For service, a 300 kg transport robot hangs from three eye bolts. Each screws into a socket in the chassis's top plate; this part is that socket.

- Eye bolt: M12, thread 20.5 mm long, with a 30 mm collar that must seat on the socket.
- Top plate: 6 mm mild steel, with a hole cut to suit. The socket is welded in before the frame is painted.
- A 3 mm cover lies on the top plate, with a 32 mm hole over the socket. Nothing may stand above the plate's upper face.
- Load: 1.8 kN upward on the most heavily loaded socket; allow double for shock.
- The thread stays open and unpainted between uses, indoors.
- 150 a year.

The pull is upward, so the socket goes in from below and carries a flange that bears on the plate's underside. The weld then only holds it in place. The flange is 42 mm in diameter. Against a hole of about 32.4 mm it bears on 560 mm², so 3.6 kN gives 6.4 MPa.

A 32 mm spigot rises 5 mm into the 6 mm plate and stops 1 mm below its face, so the cover lies flat. Its top is wide enough for the 30 mm collar. With the 14 mm flange, the M12 thread is 19 mm long, over one and a half diameters, and open at the bottom so that the bolt cannot run out of depth.

It is a plain round part, turned from bar. I use 304 stainless because the bare thread must not rust.

CAD program (FreeCAD, mm):

```python
"""Lifting socket."""

import FreeCAD as App
import Part
from FreeCAD import Vector

SOCKET_D, SOCKET_FLANGE = 32, (42, 14)
FRAME_T = 6


def turned(profile):
    """Half section of a turned piece, as (diameter, z)."""
    points = [Vector(d / 2, 0, z) for d, z in profile]
    return Part.Face(Part.makePolygon(points + points[:1]))


(flange, depth), top = SOCKET_FLANGE, FRAME_T - 1
section = turned([(12, -depth), (flange - 1, -depth), (flange, 0.5 - depth), (flange, 0), (SOCKET_D, 0), (SOCKET_D, top - 0.5), (SOCKET_D - 1, top), (12, top)])
socket = section.revolve(Vector(0, 0, 0), Vector(0, 0, 1), 360)

result = socket
Part.show(result)
```
